- What it does: barrel of a small double-acting air cylinder, 1,200 a year.
- Datum: one end face.
- Piston seals: U-cups for a 27.0 mm (1-1/16 in) bore, sliding at 300 mm/s.
- Heads: a 26.95 mm spigot, 7.5 mm long, enters each end. Their shoulders stand 62.7 mm apart. Each spigot has an O-ring and a round-bottomed groove of 1.5 mm radius, 0.6 mm deep, centred 1.7 mm from the shoulder.
- A switch is strapped on the outside, with a saddle cut to suit. It must sense a weak rubber-bonded magnet on the piston through the wall.
- Room: a 38.1 mm cavity, with no space for tie rods.
- Pressure: 17 bar, which also pulls on the heads with 1.7 × 572.6 = 973 N.
- Shop air may carry water.

Wet air and a magnet read through the wall point to austenitic stainless steel, so the tube is 304. It is cut from drawn tube and honed to 27.0 mm for the seals.

An outside diameter of 28.6 mm leaves a 0.79 mm wall. At 17 bar the hoop stress is 1.7 × 27/(2 × 0.79) = 29 MPa. The wall is also thin enough to roll.

Each end is rolled into the head's groove at assembly, as a bead centred 1.7 mm from the end. That joint takes no room outside the tube. The 973 N pull bears on a ring 0.6 mm deep, about 50 mm², or 20 MPa. The rolled joint still needs a proof test.

The bore has a 0.3 mm chamfer at both ends, so seals and O-rings enter without being cut.

The part in build123d (millimetres):

```python
"""Cylinder tube."""

from build123d import *

BORE, TUBE_D, TUBE_L, TUBE_LEAD = 27, 1.125 * IN, 62.7, 0.3
BEAD_AT, BEAD_R, BEAD_DEPTH = 1.7, 1.5, 0.6
SPIGOT_D = 26.95
CUT = Mode.SUBTRACT


def rims(part, radius):
    """The circular edges of that radius."""
    return part.edges().filter_by(GeomType.CIRCLE).filter_by(lambda e: abs(e.radius - radius) < 1e-3)


BEAD_CENTRE_R = SPIGOT_D / 2 - BEAD_DEPTH + BEAD_R

with BuildPart() as tube:
    with BuildSketch(Plane.XZ):
        beads = [(BEAD_CENTRE_R, BEAD_AT), (BEAD_CENTRE_R, TUBE_L - BEAD_AT)]
        with Locations((TUBE_D / 2, 0)):
            Rectangle((TUBE_D - BORE) / 2, TUBE_L, align=(Align.MAX, Align.MIN))
        with Locations(*beads):
            Circle(BEAD_R)
            Circle(BEAD_R - (TUBE_D - BORE) / 2, mode=CUT)
        Rectangle(TUBE_D / 2, TUBE_L, align=Align.MIN, mode=Mode.INTERSECT)
    revolve(axis=Axis.Z)
    ends = rims(tube, BORE / 2).sort_by(Axis.Z)
    chamfer([ends[0], ends[-1]], TUBE_LEAD)

result = tube.part
```
